- Insulates the copper wire from the iron in one slot of a servo motor's stator.
- Slot, measured from the motor axis: mouth 2 mm wide, out to 22.9 mm, where the underside of the tooth tips begins. Behind the tooth tips it is 7.4 mm wide at 23.6 mm and widens to 12.7 mm at its flat floor at 33.6 mm. The corners have a 0.9 mm radius.
- The iron is 70 mm long. At each end a 1.2 mm plastic plate with the same slot shape lies on it.
- A 1.4 mm winding needle passes through the mouth and down the slot's middle.
- Enamelled wire, 0.63 mm, is pulled against the liner. The finished coil stays at least 24.2 mm from the motor axis. It is fed by an inverter on 400 to 480 V.
- Winding up to 150 °C; resin fills the slot afterwards.
- 240,000 a year.

Every tenth of a millimetre here takes room from copper, so I use film, not a moulded sleeve: PET, 0.3 mm thick and faced with aramid paper for the heat. A strip is drawn through a hot creasing die that gives it the slot's section, and is then cut to length. No mould is needed for 240,000 a year.

The section follows the floor and both flanks with the slot's 0.9 mm corners. At the front, two 2 mm flaps fold in under the tooth tips and hold the film in the slot. The underside of each tip is 2.8 mm wide, so its last 0.8 mm beside the mouth stays bare. The coil lies more than 1 mm behind that iron, and resin fills the gap. A loose turn that slips forward could still touch it with only its enamel between, and a high-voltage test doesn't find such a turn while its enamel is sound. So the slot must be closed after winding: a flat strip of the same film, 5 mm wide, is pushed in from the end between flaps and coil. It lies 23.6 to 23.9 mm from the motor axis, clear of the coil, and is too wide to slip out between the flaps. Each stator still needs a high-voltage test from wire to iron before the resin is poured, to find damaged enamel. About 3.3 mm stays open between the flaps, enough for the 1.4 mm needle.

The length is 72.4 mm: the iron plus both plates. The film thus passes the sharp edge of the stack and ends flush with the plastic.

The part in CadQuery (millimetres):

```python
"""Slot liner."""

import math
import cadquery as cq

STACK_L = 70
SLOTS = 12
STATOR_BORE = 42.4
TOOTH_W, SLOT_FLOOR, SLOT_MOUTH, TIP_H, WEDGE_H, SLOT_R = 5.1, 33.6, 2, 1.7, 0.7, 0.9
LINER_T, LINER_FLAP = 0.3, 2
FORMER_T = 1.2


def slope(length, angle):
    return length * math.tan(math.radians(angle))


def both_sides(half):
    """An outline from its right half."""
    return half + [(-p[0], *p[1:]) for p in reversed(half)]


SLOT_PITCH = 360 / SLOTS


def slot_half_width(depth):
    """Half the slot's width at this distance from the axis; the teeth have parallel flanks."""
    return slope(depth, SLOT_PITCH / 2) - TOOTH_W / 2 / math.cos(math.radians(SLOT_PITCH / 2))


TIP_AT = STATOR_BORE / 2 + TIP_H
WEDGE_AT = TIP_AT + WEDGE_H
SLOT_SIDE = [(SLOT_MOUTH / 2, TIP_AT), (slot_half_width(WEDGE_AT), WEDGE_AT), (slot_half_width(SLOT_FLOOR), SLOT_FLOOR)]
LINER_L = STACK_L + 2 * FORMER_T
FLAP_WAY = (cq.Vector(*SLOT_SIDE[0]) - cq.Vector(*SLOT_SIDE[1])).normalized()
FLAP_END = cq.Vector(*SLOT_SIDE[1]) + FLAP_WAY * LINER_FLAP
LINER_PATH = both_sides([(FLAP_END.x, FLAP_END.y), SLOT_SIDE[1], SLOT_SIDE[2]])


def inner_corner(before, corner, after):
    """The corner of the film's inner face, LINER_T inside both outer faces."""
    before, corner, after = cq.Vector(*before), cq.Vector(*corner), cq.Vector(*after)
    way_in, way_out = (corner - before).normalized(), (after - corner).normalized()
    p = corner + (way_out - way_in) * (LINER_T / way_in.cross(way_out).z)
    return (p.x, p.y)


def fillet_corners(body, corners, radius):
    """Round the upright edges at these corners."""
    edges = [body.edges(cq.selectors.NearestToPointSelector((x, y, LINER_L / 2))).val() for x, y in corners]
    return body.newObject(edges).fillet(radius)


def make_slot_liner():
    """Folded film; its flaps lie under the teeth's tips."""
    inner_end = (FLAP_END.x + FLAP_WAY.y * LINER_T, FLAP_END.y - FLAP_WAY.x * LINER_T)
    inner_path = both_sides([inner_end, inner_corner(*LINER_PATH[0:3]), inner_corner(*LINER_PATH[1:4])])
    liner = cq.Workplane("XY").polyline(LINER_PATH + inner_path[::-1]).close().extrude(LINER_L)
    # the inner corners first: the outer rounding would cut through a sharp one
    liner = fillet_corners(liner, inner_path[1:-1], SLOT_R - LINER_T)
    return fillet_corners(liner, LINER_PATH[1:-1], SLOT_R)


result = make_slot_liner()
```
